- Ties the top of a landing leg to the underside of a drone's frame, so that the gear and the full tank hang from it in flight.
- Datum: the leg's upright axis. The leg is an 18 mm aluminium tube that runs on up into a seat above, which takes landing loads and side loads.
- The frame's underside is flat. Two M4 threads open downward there, 17.7 mm outboard of the axis and 25.5 to either side.
- A tank corner face stands 10.6 mm inboard of the axis. The tank must lift straight up past the leg once the frame is off.
- Pull at full thrust: 75 N downward per leg.
- The frame must come off from below with a hex key.
- Quantity: 800 a year, outdoors in spray.

The tank leaves 10.6 mm inboard of the leg's axis, and the tube takes 9 of them. A closed ring with even a 2 mm rim would reach 11.1 mm and block the tank. So the 18.2 mm hole breaks out through the inner edge: the plate ends 5.3 mm inboard of the axis and still grips more than half of the tube.

It is a flat 3 mm plate of 6061, laser-cut and welded to the leg, the same alloy as the tube so that both can be aged together. Outboard it widens to 62 mm for the two screws. Their holes are 5 mm, which leaves an M4 screw half a millimetre each way.

The pull bends the plate about the screw line: 75 N x 17.7 mm = 1.3 N m. Across the 52 mm left beside the holes that is 17 MPa.

The model, in FreeCAD:

```python
"""Leg lug. It is cut short on the inner side, where the tank passes.

x runs outboard, and the leg's axis stands at x = -48.7, y = 0. The lower face lies on z = 0, the frame on the upper one.
"""

import math
import FreeCAD as App
import Part
from FreeCAD import Vector

FOLD_R = 275
ROOT_SCREW_X, ROOT_SCREW_Y = (-63, -31), 25.5
LEG_AT = 160
LEG_LUG_T, LEG_LUG_EDGE, LEG_LUG_BACK, LEG_LUG_NECK, LEG_LUG_HOLE = 3, 5.5, -54, 13, 5
LEG_X = LEG_AT * math.sqrt(2) - FOLD_R
LEG_BORE = 18.2

x, wide = ROOT_SCREW_X[1], ROOT_SCREW_Y + LEG_LUG_EDGE
half = [(x + LEG_LUG_EDGE, wide), (x - LEG_LUG_EDGE, wide), (LEG_LUG_BACK, LEG_LUG_NECK)]
plan = [Vector(u, v, 0) for u, v in half] + [Vector(u, -v, 0) for u, v in half[::-1]]
lug = Part.Face(Part.makePolygon(plan + plan[:1])).extrude(Vector(0, 0, LEG_LUG_T))
lug = lug.makeFillet(4, [e for e in lug.Edges if e.BoundBox.ZLength > LEG_LUG_T / 2])

lug = lug.cut(Part.makeCylinder(LEG_BORE / 2, LEG_LUG_T + 2, Vector(LEG_X, 0, -1)))
for y in (ROOT_SCREW_Y, -ROOT_SCREW_Y):
    lug = lug.cut(Part.makeCylinder(LEG_LUG_HOLE / 2, LEG_LUG_T + 2, Vector(x, y, -1)))

result = lug
Part.show(result)
```
